- Slotted screwdriver of a folding bicycle tool, for derailleur adjusting screws.
- Screw slots suit a 0.8 mm blade to ISO 2380, in heads of about 5 mm. Torque 0.5 N m.
- Datum: pivot centre. The driver turns on a 6.8 mm sleeve and may not come off it.
- Washers 13 mm across press on both sides. Up to 5.5 mm of height is free between them.
- Tip at least 55 mm from the pivot, to get past the derailleur's cage, and no more than 70 mm, to fold inside the pocket size.
- The blade must not climb out of the slot.
- Rain, mud, salt; 200,000 a year.

Round wire 5.1 mm thick gives the blade its width without any forging and fits the 5.5 mm between the washers. It is 42CrMo4, curled soft into an eye with a 7 mm bore. The eye wraps 218 degrees, and its tail closes the mouth to about 1.8 mm, so the sleeve stays in. The eye's crown runs at a radius of 6.05 mm, inside the washers' 6.5.

The reach is 61 mm, between the 55 asked and the 70 allowed.

A plain wedge would climb out of the slot. Here each face is hollowed to a 20 mm radius, placed so that the two faces are parallel at the tip, 0.8 mm apart. The hollows run out into the full wire after about 9 mm, so the blade thickens quickly behind the tip. A 40 mm cylindrical cutter mills them, one face at a time, with the eye lying flat and the cutter's axis parallel to the pivot's.

Hardening and nickel-chrome plating follow.

The part in CadQuery (millimetres):

```python
"""Flat driver."""

import math

import cadquery as cq

EYE_D = 7  # the eye's bore, and also the washers' holes
WRAP, TAIL, END_BREAK = 218, 7.5, 0.3
LONG_REACH = 61
DRIVER_D = 5.1
BLADE_T, BLADE_R = 0.8, 20  # for ISO 2380 slots: the hollow faces are parallel at the tip


def curl_r(depth):
    """Centre-line radius of the eye in wire of that depth."""
    return (EYE_D + depth) / 2


def eye_path(depth, reach):
    """The shank lies along +x below the pivot, and the tail curls back over it."""
    r = curl_r(depth)
    middle, end = math.radians(270 - WRAP / 2), math.radians(270 - WRAP)
    return (
        cq.Workplane("XY")
        .moveTo(reach, -r)
        .lineTo(0, -r)
        .threePointArc(
            (r * math.cos(middle), r * math.sin(middle)),
            (r * math.cos(end), r * math.sin(end)),
        )
        .polarLine(TAIL, 180 - WRAP)
        .wire()
    )


def tip_plane(depth, reach):
    return cq.Plane(origin=(reach, -curl_r(depth), 0), xDir=(0, 1, 0), normal=(1, 0, 0))


def round_wire(d, reach):
    wire = cq.Workplane(tip_plane(d, reach)).circle(d / 2).sweep(eye_path(d, reach))
    # the tail's end is the flat face nearer the eye
    return wire.faces("%PLANE").faces("<X").edges().chamfer(END_BREAK)


hollows = (
    cq.Workplane("XY", origin=(LONG_REACH, -curl_r(DRIVER_D), 0))
    .pushPoints([(0, -BLADE_T / 2 - BLADE_R), (0, BLADE_T / 2 + BLADE_R)])
    .circle(BLADE_R)
    .extrude(DRIVER_D, both=True)
)
driver = round_wire(DRIVER_D, LONG_REACH).cut(hollows)

result = driver
```
